This seal lies between the cast base of a painting robot and the flat steel disc, 186 mm in diameter and 3 mm thick, that closes its underside. Ten M4 screws on a 170 mm circle clamp the joint, whose seat runs from the 150 mm opening out to a 188 mm recess, all about one centre. It holds purge air at up to 0.04 MPa, meets paint solvent from outside, and is wanted 400 times a year.

A thin disc with small screws cannot squeeze a wide gasket evenly, so the rubber should be narrow and lie on the screw circle. I make it a ring from 164 to 176 mm in diameter, 6 mm wide.

A 4.5 mm hole in that ring would leave only 0.75 mm on each side. Each hole therefore gets a round ear of 13.6 mm, which leaves 4.55 mm of rubber all round. The ears reach out to a radius of 91.8 mm, inside the disc's 93, and in to 78.2, clear of the opening's 75.

Fluororubber stands the hydrocarbons in paint solvent, such as xylene, but not the ketones and esters, such as acetone and butyl acetate, which swell and soften it. Splashes of these reach only its edge, between base and disc, and do little harm there; a gasket that has lain in them must be renewed. The part is cut from 1 mm sheet, and the screws squeeze it by a fifth.

CAD program (CadQuery, mm):

```python
"""Bottom gasket."""

import cadquery as cq

GASKET = 1
CLEAR = {2.5: 2.9, 3: 3.4, 4: 4.5, 5: 5.5, 6: 6.6, 8: 9, 10: 11, 16: 18}
EAR = 7.5

BOTTOM_D = 186
BOTTOM_SCREWS = (170, 10)  # pitch circle diameter, count

pcd, count = BOTTOM_SCREWS
m = 4
width = 11
inset = 5
ear = EAR - 0.7

seal = (
    cq.Workplane("XY")
    .circle(BOTTOM_D / 2 - inset)
    .circle(BOTTOM_D / 2 - width)
    .extrude(GASKET)
)
ears = (
    cq.Workplane("XY")
    .polarArray(pcd / 2, 0, 360, count)
    .circle(ear)
    .extrude(GASKET)
)
holes = (
    cq.Workplane("XY")
    .polarArray(pcd / 2, 0, 360, count)
    .circle(CLEAR[m] / 2)
    .extrude(GASKET)
)

result = seal.union(ears).cut(holes)
```
